On a low driverless truck a steel roof, 72 mm wide and 3 thick, reaches 82 mm forward from a sheet-steel housing to shield a laser scanner, and someone will put a foot on its front edge: 1,000 N. Two of these parts must stiffen it, one below each side, in line with the housing's 3 mm side walls, whose inner faces are 64 mm apart. The scanner's cap, 60 mm across, fits between them, and its window, which has to see out to both sides, begins 27 mm below the roof's underside; 600 a year.

Alone, the roof would see 82 N m on 72 × 3² / 6 = 108 mm³, or 760 MPa, and fold. An upright rib under each side turns it into a channel.

Each rib is 3 mm S235, like the walls it continues, so it can be butt-welded to them and keeps 2 mm to the scanner's cap. It is 20 deep at the housing, which leaves 7 mm above the window. The channel then has 826 mm³ and sees 99 MPa at the root.

The bending falls toward the front, so the rib tapers to 6 mm over its length of 72. The highest stress lies on the way, 40 mm behind the roof's edge: 40 N m / 341 mm³ = 117 MPa, half the yield.

The lower front corner is rounded by 3 mm. The piece is flat, laser-cut and tumbled, and the same blank serves both sides.

The part in OpenSCAD (millimetres):

```openscad
// Tower cheek. Carries the roof out from the housing's side, above the scanner's window, so that nothing stands in its fan.

$fn = 96;

tower_t = 3;
cheek_length = 72;
cheek_root_depth = 20;
cheek_tip_depth = 6;
cheek_radius = 3;

cheek_slope = (cheek_root_depth - cheek_tip_depth) / cheek_length;

module cheek_profile() {
    hull() {
        polygon([[0, 0], [-cheek_length, 0], [0, -cheek_root_depth]]);
        // the rounded lower corner of the tip, tangent to the end and to the sloping edge
        translate([
            -cheek_length + cheek_radius,
            -cheek_tip_depth - cheek_slope * cheek_radius + cheek_radius * sqrt(1 + pow(cheek_slope, 2))
        ])
            circle(r = cheek_radius);
    }
}

linear_extrude(height = tower_t)
    cheek_profile();
```
